We need the left aileron of a foam-winged drone. Datum: x outboard from the aircraft's middle plane, y forward, z up, with the wing's flat underside at z 134; mm.

The wing's cut-out runs from x 600 to 1,075, and its upright front wall is at y −253.8. The aileron continues the wing's section: at the hinge line about 18.5 thick inboard and 15 outboard, and 3 thick at the trailing edge, which runs from y −312.6 to −306.

Three flat hinges, 16 wide and 1 thick, have their pins at y −255, z 134.5, and x 640, 860 and 1,035. Their leaves reach 14 back. At x 822 a control horn has a base 16 × 26 × 1.5 that starts 5 behind the pins, and a key 2.5 thick and 14 long, which starts 10 behind the pins and reaches 6 above the wing's underside.

Travel is 20° up and down; air load 6 N. Sun, dust. 50 a year.

Six newtons spread over 472 mm is a light load, and the surface has to match the wing's, so bead foam suits it. It is moulded solid, in a mould whose halves part in the 3 mm trailing edge.

I leave 1.5 mm at each end, and set the nose 1.2 mm behind the hinge pins. The pins lie at the underside. When the aileron goes down, its nose moves away from the wing. When it goes up, the upper part swings forward, so above the lowest 3 mm the nose leans back by 26°. That leaves 6° beyond the 20° of travel.

Everything fixed to the aileron enters from below, so one mould half forms all the seats: three recesses 16.4 wide and 1 deep for the hinges, and one 1.5 deep for the horn. A slot 6.2 deep takes the horn's key, so the push rod's force goes into the foam's depth as well as its skin.

The part in FreeCAD (millimetres):

```python
"""Aileron left. Here x runs to the aircraft's right: the part is drawn on the right and mirrored, so it lies at negative x."""

import math
import FreeCAD as App
import Part
from FreeCAD import Vector

BOND = 0.3  # glue gap on a diameter or a width; it outlasts the scatter of sintered and moulded seats
WING_Z, EDGE_T = 134, 3  # foam needs a blunt trailing edge
STUB_X = 140
WING = [(STUB_X, 0, -314, WING_Z, 42), (500, -4, -314, WING_Z, 42), (1080, -55, -306, WING_Z, 31)]
AEROFOIL = [(0.16, 0, 0), (0.1, 0.01, 0.8), (0.05, 0.045, 1.6), (0.012, 0.12, 2.5), (0, 0.22, 3.4), (0.012, 0.41, 4.4), (0.05, 0.64, 5.5),
            (0.12, 0.85, 6.7), (0.2, 0.96, 7.8), (0.3, 1, 8.9), (0.45, 0.96, 10.3), (0.6, 0.8, 11.6), (0.8, 0.48, 13.1)]
AILERON_X, AILERON_Y, AILERON_GAP, AILERON_BEVEL = (600, 1075), -255, 1.2, 26
HINGE_XS, HINGE_W, HINGE_L, HINGE_T = (640, 860, 1035), 16, 14, 1
HORN_X, HORN_BASE = 822, (16, 26, 1.5)
ARM_T = 2.5


def box(xs, ys, zs):
    """A block between two values on each axis."""
    low, high = zip(*(sorted(v) for v in (xs, ys, zs)))
    return Part.makeBox(*(b - a for a, b in zip(low, high)), Vector(*low))


def about(middle, width):
    return middle - width / 2, middle + width / 2


def wing_section(x, nose, tail, z, thickness):
    def point(u, v, up=0):
        return Vector(x, nose + u * (tail - nose), z + v * thickness + up)

    over = [point(u, v) for u, v, _ in AEROFOIL] + [point(1, 0, EDGE_T)]
    under = [point(1, 0), point(AEROFOIL[0][0], 0)]
    curve = Part.BSplineCurve()
    curve.interpolate(Points=over, Parameters=[float(p) for *_, p in AEROFOIL] + [14.5])
    return Part.Wire([curve.toShape(), Part.LineSegment(over[-1], under[0]).toShape(), Part.LineSegment(*under).toShape()])


def wing_skin():
    return Part.makeLoft([wing_section(*row) for row in WING], True, True)


UNDER = WING_Z - 5  # where the pockets of the underside begin, clear of the skin


def aileron_skin():
    """Hinged at its underside; the bevel above lets it rise."""
    nose, lean = AILERON_Y - AILERON_GAP, math.tan(math.radians(AILERON_BEVEL))
    outline = [(-330, UNDER), (nose, UNDER), (nose, WING_Z + EDGE_T), (nose - 30 * lean, WING_Z + EDGE_T + 30), (-330, WING_Z + EDGE_T + 30)]
    points = [Vector(AILERON_X[0] + 1.5, y, z) for y, z in outline]
    profile = Part.Face(Part.makePolygon(points + points[:1]))
    return profile.extrude(Vector(AILERON_X[1] - AILERON_X[0] - 3, 0, 0)).common(wing_skin())


def aileron_hollows():
    w, l, t = HORN_BASE
    cuts = [box(about(x, HINGE_W + 0.4), (AILERON_Y - HINGE_L - 0.2, AILERON_Y), (UNDER, WING_Z + HINGE_T)) for x in HINGE_XS]
    return cuts + [box(about(HORN_X, w + 0.4), (AILERON_Y - 4.8 - l - 0.4, AILERON_Y - 4.8), (UNDER, WING_Z + t)),
                   box(about(HORN_X, ARM_T + BOND), (AILERON_Y - 24.2, AILERON_Y - 9.8), (UNDER, WING_Z + 6.2))]


def make_aileron_right():
    return aileron_skin().cut(aileron_hollows())


shape = make_aileron_right()

result = shape.mirror(Vector(0, 0, 0), Vector(1, 0, 0))
Part.show(result)
```
